- Purpose: cover a round culture dish loosely, so that gas passes but falling dust doesn't, and light reaches the sample from above.
- Dish rim (height datum): 33 mm inside, 35.5 mm outside, flat from 33.4 to 35.1 mm. The outer wall narrows 1° downwards.
- A holder's top is 6 mm below the rim; fingers also need 3.5 mm of bare wall above the bench, which is 9 mm below the rim.
- Another dish stacks on top. Its foot is 35.2 mm across, with a 0.15 mm corner radius. Its 30.5 mm window lies 0.03 mm above that foot and may sag by nearly as much.
- Loads: 10 N from a fingertip in the middle; 0.7 N from the stack.
- Goes on in any rotation; lifts with under 0.1 N.
- Mass 3 g at most.
- Condensate, ethanol wipe, 25 kGy gamma, -20 to 45 °C.
- 500,000 needed yearly.

Gas has to pass even when the rim is wet, so the ceiling stands off the rim on three lugs 0.3 mm high. Weight alone holds the lid, about 0.02 N. The skirt reaches 4.9 mm below the rim, which makes dust climb to get in, and leaves 1.1 mm of play each way. The lugs start at 15.8 mm radius, so they stay on the rim when the lid is pushed aside.

Clear polystyrene, injection moulded, keeps the lid to 2.1 g with a 1 mm viewing panel. Held all round, the panel would see about 13 MPa under the fingertip; on three lugs that is to be tested.

On top, a bead 36 mm across inside and 0.7 mm high keeps the next dish in place. The panel is sunk 0.1 mm to clear that dish's window. The skirt has 2° of draft, and a small gate pad at its edge keeps the scar out of the light path.

CAD program (CadQuery, mm):

```python
"""Lid. The skirt's edge on z = 0, a lug on +x."""

import math
import cadquery as cq

LID_D = 40  # at the skirt's edge; 35 mm dish lid, 1 to 3 wider inside than the base
LID_H = 7
LID_WALL = 1
LID_TOP = 1.1  # leaves the sunk panel a full wall
LID_DRAFT = 2
SKIRT_H = 5.2  # edge to ceiling
SHOULDER_R = 0.9
CEILING_R = 0.25
EDGE_R = 0.25  # lead-in inside the skirt's edge
BEAD_D = 36  # inside of the stacking bead, which takes the foot of the next dish
BEAD_DRAFT = 5
BEAD_R = 0.15
PANEL_D = 31.8  # sunk viewing panel, under the window of the dish above
PANEL_SINK = 0.1
ROOT_R = 0.3  # where the bead and the panel's step meet the top
LUGS = 3
LUG_W = 1.1
LUG_FROM = 15.8  # radius of the inner end; still on the rim with the lid pushed to one side
LUG_DRAFT = 10
LUG_R = 0.15
VENT = 0.3  # height of the lugs, and so the gap over the rim
PAD_W = 1  # gate pad on the skirt, opposite a lug
PAD_H = 1.5
PAD_OUT = 0.1
TOP_Z = SKIRT_H + LID_TOP


def lean(height, angle):
    """How far a drafted face moves sideways over a height."""
    return height * math.tan(math.radians(angle))


def at_lug_root(edge):
    """Whether the edge is one where a lug runs into the skirt."""
    center = edge.Center()
    return (
        math.hypot(center.x, center.y) > ceiling[0] - CEILING_R
        and SKIRT_H - 2 * VENT < center.z < SKIRT_H
    )


edge_out, edge_in = (LID_D / 2, 0), (LID_D / 2 - LID_WALL, 0)
shoulder = (edge_out[0] - lean(LID_H, LID_DRAFT), LID_H)
ceiling = (edge_in[0] - lean(SKIRT_H, LID_DRAFT), SKIRT_H)
bead = [(BEAD_D / 2 + lean(LID_H - TOP_Z, BEAD_DRAFT), LID_H), (BEAD_D / 2, TOP_Z)]
panel = [(PANEL_D / 2 + PANEL_SINK / 2, TOP_Z), (PANEL_D / 2 - PANEL_SINK / 2, TOP_Z - PANEL_SINK), (0, TOP_Z - PANEL_SINK)]
lug_to = ceiling[0] + LID_WALL / 2

# Skirt, stacking bead and top with its sunk panel
section = cq.Sketch().polygon(
    [(0, SKIRT_H), ceiling, edge_in, edge_out, shoulder, *bead, *panel, (0, SKIRT_H)]
)
for point, radius in [
    (shoulder, SHOULDER_R),
    (ceiling, CEILING_R),
    (edge_in, EDGE_R),
    (bead[0], BEAD_R),
    (bead[1], ROOT_R),
    (panel[1], ROOT_R),
]:
    corner = cq.selectors.NearestToPointSelector((*point, 0))
    section = section.reset().vertices(corner).fillet(radius)
lid = cq.Workplane("XZ").placeSketch(section.reset()).revolve(360, (0, 0, 0), (0, 1, 0))

# Vent lugs, which rest on the rim
lug = (
    cq.Workplane("XY", origin=((LUG_FROM + lug_to) / 2, 0, SKIRT_H))
    .placeSketch(cq.Sketch().rect(lug_to - LUG_FROM, LUG_W).vertices().fillet(LUG_W / 4).reset())
    .extrude(-VENT, taper=LUG_DRAFT)
)
for i in range(LUGS):
    lid = lid.union(lug.rotate((0, 0, 0), (0, 0, 1), i * 360 / LUGS))
lid = lid.edges().filter(at_lug_root).fillet(LUG_R)

# Gate pad
pad = (
    cq.Workplane("XY")
    .moveTo(-LID_D / 2 - PAD_OUT + LID_WALL / 4, 0)
    .rect(LID_WALL / 2, PAD_W)
    .extrude(PAD_H, taper=LID_DRAFT)
)

result = lid.union(pad)
```
